- Presses a peristaltic pump's tube against its rollers, and swings open for a tube change.
- Datum: rotor axis, on the base plate's face; x forward, y up.
- Rollers sweep a radius of 13.7 mm; rotor flanges, 15 mm. Tubes, centred 9.5 off the plate: 3 mm with 1.14 bore, and a soft 4.5 mm with 2.79 bore.
- Pivot: sleeve 4.5 across, 12.5 long, at (8, -23), with a 5.7 mm screw head. Opening: 30 degrees, ended by a 3 mm pin at (18.1, -20.3), 4 mm proud.
- A latch bar, 7 wide and 3 thick, lies on the plate from (-8, 22.5) to (28, 13).
- The shoe's stop, a sleeve 7 mm across, stands over the bar's end at (-8, 22.5), from 3.2 to 12.7 off the plate.
- A cam on the post at (28, 13) pushes a press-in ball plunger, 6 x 7 mm, with 12 to 20 N over its stroke of 1.6 mm; shut, the ball is 0.7 mm in. The plunger's mouth is at (21.3, 16.1), 7.6 off the plate, facing the post.
- The cam's lever rests on a face at x = 23.
- 800 a year; acid drips.

The track must close both tubes. Two walls of the small one measure 1.86 mm, and of the large one 1.71 mm. A track radius of 15.3 mm leaves 1.6 mm over the rollers, so both are squeezed shut. Its ends are rounded 1.5 mm to spare the tube.

Shut, the plunger pushes with 12 + 8 x 0.7 / 1.6 = 15.5 N. It acts 41 mm from the pivot and the tube's resistance about 23 mm, so 15.5 N becomes 28 N on the tube.

Acetal slides dry on plate and sleeve, but it does not stand the drips: mineral acids attack it, nitric acid even when dilute. Before the shoe is made, its material must change to PVDF, which stands them and slides dry too; the shape stays. The shoe is milled, 15 mm thick, which covers the tube's full width.

A second cut, shaped round the rotor as it lies when the shoe is open, leaves 4.3 mm to the flanges. The soft 4.5 mm tube squeezes through. A 9 mm pocket in the underside hides the stop pin and ends the swing. A step 3.2 mm high passes over the latch bar. The pivot's screw head sits in a 6.2 mm well.

The part in OpenSCAD (millimetres):

```openscad
// Pump shoe, shut and in place. z = 0 is the base plate's back, 4 below the brief's datum; the shoe starts on the plate's face, z = 4.

$fn = 144;
eps = 0.01;

LEAD_IN = 0.4;
JIG_POINT = 118;
PIN_D = 3;
SHORT_PIN_L = 8;
PUMP_PLATE_T = 4;
ROTOR_D = 30;
ROLLER_D = 6;
ROLLER_R = 10.7;
PINCH = 1.6;
TRACK_R = ROLLER_R + ROLLER_D / 2 + PINCH;
SHOE_Z = PUMP_PLATE_T;
SHOE_T = 15;
SHOE_PIVOT = [8, -23];
SHOE_BACK = 23;
SHOE_TOE = -3;
SHOE_YS = [-27.5, 25.5];
SHOE_OPEN = 30;
SHOE_GAP = 4.3;
// a pin in a pocket under the shoe ends its swing
SHOE_PIN_R = 10.5;
SHOE_PIN_ANGLE = 15;
SHOE_POCKET_D = 9;
PIVOT_D = 4.5;
PIVOT_L = 12.5;
PIVOT_WELL_D = 6.2;
SHOE_STOP = [-8, 22.5];
SHOE_STOP_D = 7;
LATCH_T = 3;
LATCH_W = 7;
LATCH_PLAY = 0.2;
POST_AT = [28, 13];
POST_RING_L = 1;
LEVER_T = 7;
CAM_R = 6;
CAM_THROW = 1;
DETENT_DEEP = 0.5;
LATCH_TOP = PUMP_PLATE_T + LATCH_T;
LEVER_Z = LATCH_TOP + POST_RING_L + 0.1;
PLUNGER_D = 6;
PLUNGER_L = 7;
PLUNGER_PROUD = 0.9;
PLUNGER_LEAN = 25;  // it points below the latch's line, and so pulls the latch shut
TRACK_FILLET = 1.5;

function toward(at, angle, far) = at + far * [cos(angle), sin(angle)];
function heading(v) = atan2(v[1], v[0]);
function xy(c) = [c[0], c[1]];

// Points along an arc, both ends included
function arc(centre, r, from, to) =
    let (n = max(2, ceil(abs(to - from) * $fn / 360)))
    [for (i = [0:n]) toward(centre, from + (to - from) * i / n, r)];

// The corner b between a and c, rounded to radius r
function rounded(a, b, c, r) =
    let (
        u = (a - b) / norm(a - b),
        v = (c - b) / norm(c - b),
        half = acos(u * v) / 2,
        centre = b + (u + v) / norm(u + v) * r / sin(half),
        from = heading(b + u * r / tan(half) - centre),
        turn = (180 - 2 * half) * sign(cross(b - a, c - b))
    )
    arc(centre, r, from, from + turn);

// Corner i of a closed list of corners [x, y] or [x, y, radius]
function corner(corners, i) =
    let (n = len(corners), c = corners[i])
    len(c) == 2 ? [c]
                : rounded(xy(corners[(i + n - 1) % n]), xy(c), xy(corners[(i + 1) % n]), c[2]);

// A drill's cutter, up from z = 0, with a chamfered mouth
module drill(d, depth, mouth, point = 0) {
    rotate_extrude()
        polygon([
            [0, -eps], [mouth / 2, -eps], [mouth / 2, 0],
            [d / 2, (mouth - d) / 2], [d / 2, depth], [0, depth + point]
        ]);
}

LATCH_ANGLE = heading(POST_AT - SHOE_STOP);
LATCH_L = norm(POST_AT - SHOE_STOP);
SHOE_TOP = SHOE_Z + SHOE_T;
SHOE_STEP_Z = LATCH_TOP + LATCH_PLAY;
PIVOT_TOP = PUMP_PLATE_T + PIVOT_L;
PLUNGER_AT = toward(POST_AT, 180 - PLUNGER_LEAN, CAM_R + CAM_THROW - DETENT_DEEP + PLUNGER_PROUD);
PLUNGER_Z = LEVER_Z + LEVER_T / 2;
SHOE_POCKET = toward(
    toward(SHOE_PIVOT, SHOE_PIN_ANGLE + SHOE_OPEN, SHOE_PIN_R),
    SHOE_PIN_ANGLE + SHOE_OPEN / 2 - 90,
    (SHOE_POCKET_D - PIN_D) / 2
);

low = SHOE_YS[0];
high = SHOE_YS[1];
heel = SHOE_STOP[0] + SHOE_STOP_D / 2 + 0.3;

module track() {
    throat = toward(PLUNGER_AT, 270 - PLUNGER_LEAN, 7);
    brow = toward(PLUNGER_AT, 90 - PLUNGER_LEAN, (SHOE_BACK - PLUNGER_AT[0]) / sin(PLUNGER_LEAN));
    plan = [
        [SHOE_TOE, low, 0.8], [SHOE_BACK, low, 7], [SHOE_BACK, 3, 3],
        [throat[0], throat[1], 3.2], brow,
        [SHOE_BACK, high, 1], [heel, high, 1], [heel, 0], [SHOE_TOE, 0]
    ];

    rotor_when_open = SHOE_PIVOT - toward([0, 0], heading(SHOE_PIVOT) + SHOE_OPEN, norm(SHOE_PIVOT));
    open_r = ROTOR_D / 2 + SHOE_GAP;

    // Centres of the fillets at the two ends of the track
    far = TRACK_R + TRACK_FILLET;
    heel_x = heel + TRACK_FILLET;
    heel_fillet = [heel_x, sqrt(far * far - heel_x * heel_x)];
    apart = norm(rotor_when_open);
    end_angle = heading(rotor_when_open)
        + acos((far * far + apart * apart - pow(open_r + TRACK_FILLET, 2)) / (2 * far * apart));
    end_fillet = toward([0, 0], end_angle, far);
    open_angle = heading(end_fillet - rotor_when_open);

    polygon(concat(
        [for (i = [0:len(plan) - 3]) each corner(plan, i)],
        arc(heel_fillet, TRACK_FILLET, 180, heading(heel_fillet) + 180),
        arc([0, 0], TRACK_R, heading(heel_fillet), end_angle),
        arc(end_fillet, TRACK_FILLET, end_angle + 180, open_angle + 180),
        arc(rotor_when_open, open_r, open_angle, -acos((SHOE_TOE - rotor_when_open[0]) / open_r))
    ));
}

// The latch rests on this step of the underside
module latch_step() {
    side = toward(SHOE_STOP, LATCH_ANGLE - 90, LATCH_W / 2);
    step = [for (far = [22, LATCH_L]) toward(side, LATCH_ANGLE, far)];
    translate([0, 0, SHOE_Z - eps])
        linear_extrude(SHOE_STEP_Z - SHOE_Z + eps)
            polygon([
                [0, 0], step[0], step[1], [step[1][0], high + 1],
                [heel - 1, high + 1], [heel - 1, 0]
            ]);
}

module shoe_holes() {
    translate([SHOE_PIVOT[0], SHOE_PIVOT[1], SHOE_Z])
        drill(PIVOT_D + 0.1, SHOE_T, PIVOT_D + 1);

    translate([SHOE_POCKET[0], SHOE_POCKET[1], SHOE_Z - eps])
        cylinder(d = SHOE_POCKET_D, h = SHORT_PIN_L - PUMP_PLATE_T + 0.5 + eps);

    translate([SHOE_PIVOT[0], SHOE_PIVOT[1], PIVOT_TOP - 0.1])
        cylinder(d = PIVOT_WELL_D, h = SHOE_TOP - PIVOT_TOP + 0.1 + eps);

    plunger_drill = PLUNGER_D - 0.1;
    translate([PLUNGER_AT[0], PLUNGER_AT[1], PLUNGER_Z])
        rotate([0, 90, 180 - PLUNGER_LEAN])
            drill(plunger_drill, PLUNGER_L, PLUNGER_D + LEAD_IN, plunger_drill / 2 / tan(JIG_POINT / 2));
}

// Its brow overhangs the shut cam, and the latch rests on a step of its underside.
// With the latch up it swings open, and the tube is changed without a tool.
module pump_shoe() {
    difference() {
        translate([0, 0, SHOE_Z])
            linear_extrude(SHOE_T)
                track();
        latch_step();
        shoe_holes();
    }
}

pump_shoe();
```
